A spacer bar is needed low in the nose of a quadcopter, between two upright plates whose inner faces are 23.5 mm apart. It sets their distance and ties them together in a crash.

An M3 × 8 screw comes through each plate, which is 2.5 mm thick, on the bar's axis. The bar has to be held still with a hand tool while the second screw is tightened.

A tilting camera hangs just behind and above. At its lowest tilt, 10 degrees up, its underside comes within 2.95 mm of the bar's axis, and the flare of its lens hood, a little further forward, within 3.24 mm. The floor plate's upper face lies 4.1 mm below the axis. We use 2,000 a year.

The camera limits the bar to 2.95 mm from its axis on one side, and the hand tool asks for flats. Hexagon bar of 5 mm across flats gives both. Its corners reach 2.89 mm, which would leave only 0.06 mm, so the bar is tightened with a flat toward the camera's underside: 2.95 − 2.5 = 0.45 mm. A corner then points almost at the lens hood's flare and reaches 2.88 mm toward it, so the least gap is 3.24 − 2.88 = 0.36 mm.

Aluminium 6061-T6 is light and comes as hexagon bar, so turning only faces, chamfers, drills and taps it. The length is 23.5 mm, the distance between the plates.

The screws enter by 8 − 2.5 = 5.5 mm. The M3 threads are 7.5 mm deep at each end, so no screw bottoms before it clamps. Between flat and thread 1.0 mm of wall remains. One 2.5 mm hole runs right through and serves both threads. Chamfers 0.25 mm high and 0.49 mm deep take the corners off the ends.

The part in build123d (millimetres):

```python
"""Cross standoff."""

import math
from build123d import *

CAGE_W = 23.5  # between the side plates
STANDOFF_AF = 5
STANDOFF_THREAD_L = 7.5  # at each end of a hole right through
STANDOFF_CHAMFER = 0.3
M3_CORE = 2.5


def outline(corners):
    """A face through corners (x, y, radius)."""
    area = sum(a[0] * b[1] - b[0] * a[1] for a, b in zip(corners, corners[1:] + corners[:1]))
    with BuildSketch() as face:
        Polygon(*[c[:2] for c in (corners if area > 0 else corners[::-1])], align=None)
        for x, y, radius in corners:
            if radius:
                fillet(face.vertices().sort_by_distance((x, y, 0))[0], radius)
    return face.sketch


def section(points):
    """A half section (radius, height) to revolve about z."""
    return Plane.XZ * outline([(r, z, 0) for r, z in points])


length = CAGE_W

flat, corner = STANDOFF_AF / 2, STANDOFF_AF / math.sqrt(3)
with BuildPart() as post:
    with BuildSketch():
        RegularPolygon(corner, 6)
    extrude(amount=length)
    edge = [(flat - 0.1, 0), (corner + 0.1, STANDOFF_CHAMFER)]
    revolve(section([(0, 0), *edge, *[(r, length - z) for r, z in reversed(edge)], (0, length)]), mode=Mode.INTERSECT)
    Hole(M3_CORE / 2, length)
    with Locations(Plane.XY.offset(length), Plane.XY.rotated((180, 0, 0))):
        Hole(3 / 2, STANDOFF_THREAD_L)

result = post.part
```
